The outer mast of our forklift is two upright channels that need tying together at three heights, so 600 ties a year. I want one part for all three.

Datum: the channels' front faces, y towards the truck's body, x from the middle. Each front flange spans x 255 to 305. Inside slides the inner mast: its channels reach x 252 and y 5, its sheave hangers x 252 and y 25, and carriage arms between x 145 and 200 reach y 68. The body leaves 130 mm in front.

On the top tie, two lift chains pull upwards with 9 kN each, on M16 studs at x ±270, y 45. Other fittings: sensors on M6 screws at x -108 and -12, y 97.5; a hose clamp on M6 at x 126.5, y 86 and 102; a switch on M5 at x -272 and -252, y 85.

The inner mast fills the space between the channels, so the tie has to go round its front. That makes a flat bracket shape: a bar 45 mm deep, from y 75 to 120, with an ear at each end that reaches back to the channel's flange. The bar passes the carriage arms by 7 mm. The ears begin at x 258, 6 mm from the inner channels, and step in to x 246 only beyond y 29, 4 mm in front of the hangers.

The chains settle the thickness. Each pulls 45 mm in front of the flange, on an ear 47 mm wide. With 30 mm plate that is 9000 × 45 / (47 × 30² / 6) = 57 MPa, low enough for a welded joint loaded at every lift.

It is cut from S355 and welded to the channels. Every tie gets all the holes, drilled and tapped in one jig, so any of them fits at any height. The M6 threads are 14 mm deep and the M5 threads 12 mm.

The model, in FreeCAD:

```python
"""Mast tie. Here y runs from the truck's nose towards the forks, against the brief's y: the channels' front faces lie at y = 1140, so the brief's y is 1140 less this one.
x is positive on the right, seen from the truck's body; the underside lies at z = 0, and the threads are sunk from the top."""

import FreeCAD as App
import Part
from FreeCAD import Vector


def both_halves(half):
    """The corners of a symmetric outline from those of its right half."""
    return half + [(-corner[0], *corner[1:]) for corner in half[::-1]]


def grid(us, vs):
    return [(u, v) for u in us for v in vs]


def around(centre, spots):
    return [(centre[0] + u, centre[1] + v) for u, v in spots]


PITCH = {3: 0.5, 4: 0.7, 5: 0.8, 6: 1, 8: 1.25, 10: 1.5, 12: 1.75, 16: 2, 20: 2.5}
CLEAR = {3: 3.4, 4: 4.5, 5: 5.5, 6: 6.6, 8: 9, 10: 11, 12: 13.5, 16: 17.5, 20: 22}
CHANNEL = (140, 50, 15)
OUTER_X = 305
OUTER_Y = 1210
OUTER_FRONT = OUTER_Y - CHANNEL[0] / 2
TIE_T = 30
TIE_FRONT = 1020
TIE_BAR = 45
TIE_OUTLINE = [(OUTER_X, TIE_FRONT), (OUTER_X, OUTER_FRONT), (258, OUTER_FRONT), (258, 1111), (246, 1111), (246, TIE_FRONT + TIE_BAR, 15)]
SHEAVE_X = (220, -220, 80)
SHEAVE_Y = 1095
SHEAVE = (116, 30, 84, 24)
CHAIN_D = 16
CHAIN_R = (SHEAVE[2] + CHAIN_D) / 2
HOSE_CLAMP_SCREWS = grid((0,), (-57, -41))
HOSE_CLAMP_SPOT = (SHEAVE_X[2] + SHEAVE[2] / 2 + 4.5, SHEAVE_Y)
WIRE_ENCODER = (-60, TIE_FRONT + TIE_BAR / 2)
WIRE_ENCODER_SCREWS = grid((-48, 48), (0,))
MAST_SWITCH_SPOT = (-218, 1088)
MAST_SWITCH_SCREWS = grid((-54, -34), (-33,))


def slab(corners, thickness):
    """An outline extruded upwards from corners (x, y), or (x, y, radius) where the corner is round."""
    points = [Vector(corner[0], corner[1], 0) for corner in corners]
    solid = Part.Face(Part.makePolygon(points + points[:1])).extrude(Vector(0, 0, thickness))
    for x, y, radius in (corner for corner in corners if len(corner) == 3):
        middle = Vector(x, y, thickness / 2)
        solid = solid.makeFillet(radius, [e for e in solid.Edges if e.CenterOfMass.distanceToPoint(middle) < 0.01])
    return solid


def holes(spots, diameter, depth):
    """Cutters for holes sunk from the top."""
    return [Part.makeCylinder(diameter / 2, depth, Vector(x, y, TIE_T - depth)) for x, y in spots]


def tapped(spots, thread, depth):
    """Cutters for blind threads, with three pitches of core hole and the drill's point under them."""
    core = (thread - PITCH[thread]) / 2
    floor = depth + 3 * PITCH[thread]
    down = Vector(0, 0, -1)
    cutters = []
    for x, y in spots:
        full_hole = Part.makeCylinder(thread / 2, depth, Vector(x, y, TIE_T), down)
        core_hole = Part.makeCylinder(core, floor - depth, Vector(x, y, TIE_T - depth), down)
        point = Part.makeCone(core, 0, 0.6 * core, Vector(x, y, TIE_T - floor), down)
        cutters.append(full_hole.fuse(core_hole).fuse(point))
    return cutters


tie = slab(both_halves(TIE_OUTLINE), TIE_T)
cutters = holes(both_halves([(SHEAVE_X[0] + CHAIN_R, SHEAVE_Y)]), CLEAR[16], TIE_T)
cutters += tapped(around(WIRE_ENCODER, WIRE_ENCODER_SCREWS) + around(HOSE_CLAMP_SPOT, HOSE_CLAMP_SCREWS), 6, 14)
cutters += tapped(around(MAST_SWITCH_SPOT, MAST_SWITCH_SCREWS), 5, 12)
for cutter in cutters:
    tie = tie.cut(cutter)

result = tie.removeSplitter()
Part.show(result)
```
